A gear on the wheel of a pool robot has to drive a gear on its scrubbing brush, in the same direction. The two don't reach each other, so design what goes between them.

Both are spur gears of module 1.5 and 20 degrees, with 30 teeth on the wheel and 14 on the brush. A fixed plastic pin stands 34.5 mm from the wheel gear's axis and 22.5 from the brush gear's. It is 11.5 mm long and tapers from 8.24 mm at the chassis wall to 8.0 at its end. Measured from that wall, both gears' teeth lie between 3 and 11 mm, and a cover plate starts at 11.5.

The wheel turns at 33 rpm, both ways; the brush needs 0.3 N m. Everything runs in pool water with some sand and no grease. 400,000 a year.

The centre distances fix the pitch diameter at 24 mm, hence 16 teeth. Brush torque puts 0.3 / 0.0105 = 29 N on a tooth. Over the 8 mm face, with a form factor of 0.3, that bends it at 8 MPa. Acetal carries this easily, runs in water without grease and moulds to shape at 400,000 a year.

The two tooth forces load the pin with at most 60 N, or 0.7 MPa over the bore. The bore has the pin's own taper and 0.39 mm of play, so fine grit can wash through. A hub 2.7 mm long reaches back to within 0.3 mm of the wall and keeps the teeth in line; the cover stands 0.5 mm off the other face.

A groove 5.5 mm deep between bore and teeth leaves walls of about 1.8 mm and a 2.5 mm web, so the gear shrinks evenly and stays round.

The part in CadQuery (millimetres):

```python
"""Idler. z = 0 is the teeth's face toward the chassis wall, 3 mm from it; z points to the cover."""

import math
import cadquery as cq

WALL = 2.5
DRAFT, DEEP_DRAFT = 1, 0.6
GAP = 0.3
MODULE = 1.5
BACKLASH = 0.3
FACE_WIDTH = 8
IDLER_TEETH = 16
GEAR_X = 142
IDLER_PIN = 8
SIDE_X = 139


def slope(degrees):
    return math.tan(math.radians(degrees))


def polar(radius, degrees):
    return radius * math.cos(math.radians(degrees)), radius * math.sin(math.radians(degrees))


def post(d, root, tip, draft=DRAFT):
    """A drafted round along z, d across at its tip."""
    root_radius = d / 2 + abs(tip - root) * slope(draft)
    return (
        cq.Workplane("XZ")
        .polyline([(0, root), (root_radius, root), (d / 2, tip), (0, tip)])
        .close()
        .revolve(360, (0, 0), (0, 1))
    )


def gear(teeth):
    """An involute spur outline with a tooth on +x."""
    pitch, pressure = MODULE * teeth / 2, math.radians(20)
    base, tip, root = pitch * math.cos(pressure), pitch + MODULE, pitch - MODULE * 1.25
    involute = lambda angle: math.tan(angle) - angle
    width = MODULE * math.pi / 2 - BACKLASH / 2
    half = lambda r: math.degrees(width / (2 * pitch) + involute(pressure) - involute(math.acos(min(base / r, 1))))
    middle = (base + tip) / 2
    outline = cq.Workplane("XY").moveTo(*polar(root, -half(root)))
    for k in range(teeth):
        at = lambda r, way: polar(r, 360 * k / teeth + way * half(r))
        if k > 0:
            outline = outline.lineTo(*at(root, -1))
        outline = (
            outline.lineTo(*at(base, -1))
            .threePointArc(at(middle, -1), at(tip, -1))
            .lineTo(*at(tip, 1))
            .threePointArc(at(middle, 1), at(base, 1))
            .lineTo(*at(root, 1))
        )
    return outline.close()


groove_draft = (FACE_WIDTH - WALL) * slope(DRAFT)
groove = (
    cq.Workplane("XZ")
    .polyline([(6, FACE_WIDTH), (8.3, FACE_WIDTH), (8.3 - groove_draft, WALL), (6 + groove_draft, WALL)])
    .close()
    .revolve(360, (0, 0), (0, 1))
)

idler = (
    gear(IDLER_TEETH)
    .extrude(FACE_WIDTH)
    .union(post(IDLER_PIN + 3.6, 0, SIDE_X + GAP - GEAR_X))
    .cut(groove)
    .cut(post(IDLER_PIN + 0.4, SIDE_X + GAP - GEAR_X, FACE_WIDTH, DEEP_DRAFT))
)

result = idler
```
